Two soft wheels on a hexagonal shaft pull pipes into a robot. Something has to hold them in the middle of the pipe's path, away from the left bearing.

- Shaft: 12.7 mm across flats, up to 2,510 rpm. The part turns with it.
- Datum: the face of the left bearing's inner ring, 21.6 mm across. Its outer ring stands still.
- The first wheel's side, at most 95.25 mm from the datum. It may sit up to 0.2 mm closer, but no further, or the row of parts won't fit the shaft.
- A pipe passes underneath; its top comes within 18.5 mm of the shaft's axis.
- Load: about 50 N of side push from the wheels.
- One a year, at next to no cost.

All it does is fill a gap, so a printed PETG tube is enough. It stands on end in the printer: the two faces come out square to the bore, and the 50 N presses the layers together.

Printed that way, its height can only be a whole number of 0.2 mm layers. I round down to 95.2 mm, which leaves 0.05 mm of play; one more layer would be too long for the shaft.

The bore is a hexagon of 12.9 mm, so it slides on without filing. Outside it is 18 mm round. That leaves 1.55 mm of wall at the hexagon's corners, keeps the end on the bearing's inner ring, and stays 9.5 mm above the pipe.

The part in build123d (millimetres):

```python
"""Left feed spacer."""

import math
from build123d import *

INCH = 25.4
PLATE = 6.35
BREAK = 0.4  # lead-in on turned ends and bores
HEX_FIT = 12.76
HEX_PRINTED = 12.9
HEX_HUB = 18
LAYER = 0.2  # of the filament printer
SPINE_X = 101.6  # from the robot's middle to the middle of a frame tube
SPINE_R = SPINE_X + INCH
CHANNEL_X, CHANNEL_W = 177.8, 127
FEED_WHEEL_L = 12.7
FEED_LEFT = SPINE_R + PLATE
FEED_WHEEL_X = CHANNEL_X + CHANNEL_W / 2 - FEED_WHEEL_L


def profile(steps, lead):
    """Points (radius, z) along steps (diameter, length), with both ends broken by lead: inward if it is positive."""
    points, z = [], 0
    for diameter, length in steps:
        points += [(diameter / 2, z), (diameter / 2, z + length)]
        z += length
    if not lead:
        return points
    (low, _), (high, _) = points[0], points[-1]
    return [(low - lead, 0), (low, abs(lead)), *points[1:-1], (high, z - abs(lead)), (high - lead, z)]


def height(steps):
    return sum(length for _, length in steps)


def turned(outside, inside=None, lead=BREAK):
    """A round piece on z = 0 from its steps outside and inside."""
    bore = profile(inside, -lead) if inside else [(0, 0), (0, height(outside))]
    with BuildPart(mode=Mode.PRIVATE) as part:
        with BuildSketch(Plane.XZ):
            Polygon(*profile(outside, lead), *bore[::-1], align=None)
        revolve(axis=Axis.Z)
    return part.part


def hex_bore(body, across=HEX_FIT):
    with BuildPart() as part:
        add(body)
        with BuildSketch():
            RegularPolygon(across / 2, 6, major_radius=False)
        extrude(amount=200, both=True, mode=Mode.SUBTRACT)
    return part.part


length = FEED_WHEEL_X - FEED_LEFT

result = hex_bore(turned([(HEX_HUB, LAYER * math.floor(round(length / LAYER, 3)))]), HEX_PRINTED)
```
